Between a fast pump rotor's lower bearing and the frame sits a holder that has to damp vibration at 1,000 Hz and still stop the bearing after 0.15 mm of sideways movement. The frame's bore is 30 mm across and 11.5 mm deep from its mouth, the datum. The bearing's outer ring, 22 mm across and 7 mm wide, lies from 2 to 9 mm in. A 40 N spring pushes it inward through a cup, whose 21.9 mm nose enters the holder and whose shoulder waits 0.5 mm outside the mouth. The ring must slide freely as the shaft grows, and its heat must reach the frame. Vacuum surrounds everything. Annual need: 1,000.

Two movements have to be kept apart: the ring slides lengthwise inside the holder, while the holder floats sideways in the frame. The spring then never has to drag the damping rubber along.

The holder is turned from stainless 303, and its bore is ground to 22.01 mm for a greased sliding fit. The bore runs straight through, so the cup's nose can follow the ring. The outside is 29.8 mm, so the holder meets the frame after 0.1 mm.

Two grooves, each 2 mm wide, take O-rings of 1.5 mm cord. The room between groove and frame is 1.35 mm, a squeeze of 10%, which is soft enough to damp. Vacuum grease between the rings carries the bearing's heat across the gap. At 11 mm long, the holder keeps 0.5 mm of float at each end. Chamfers of 0.5 mm lead it in.

The model, in build123d:

```python
"""Lower bearing holder. The outer ring slides in its greased bore, so the spring need not move the dampers."""

from build123d import *

CLOSE = 0.005
EDGE = 0.5
FINE_W = 2
LOWER_BEARING = (8, 22, 7)
SLIDING_SEAT_R = LOWER_BEARING[1] / 2 + CLOSE
SEAT_R = 15
FLOAT = 0.1
HOLDER_H = 11
LIP_R = 9.5
DAMPER_R = 13.65
DAMPER_AT = (1.5, 7.5)
CUT = Mode.SUBTRACT


def revolved(*points, mode=Mode.ADD):
    with BuildSketch(Plane.XZ) as profile:
        Polygon(*points, align=None)
    revolve(profile.sketch, Axis.Z, mode=mode)


def ring(inner, outer, low, high, mode=Mode.ADD):
    revolved((inner, low), (outer, low), (outer, high), (inner, high), mode=mode)


def circles(body, *places):
    """The round edges at these (radius, height)."""
    return [e for e in body.edges().filter_by(GeomType.CIRCLE)
            if any(abs(e.radius - r) + (e.arc_center - (0, 0, z)).length < 1e-4 for r, z in places)]


seat = SLIDING_SEAT_R
lip = 0

outer = SEAT_R - FLOAT
with BuildPart() as body:
    ring(LIP_R, outer, 0, HOLDER_H)
    ring(0, seat, 0, HOLDER_H - lip, CUT)
    chamfer(circles(body, (outer, 0), (outer, HOLDER_H), (seat, 0)), EDGE)
    for z in DAMPER_AT:
        ring(DAMPER_R, SEAT_R, z, z + FINE_W, CUT)

result = body.part
```
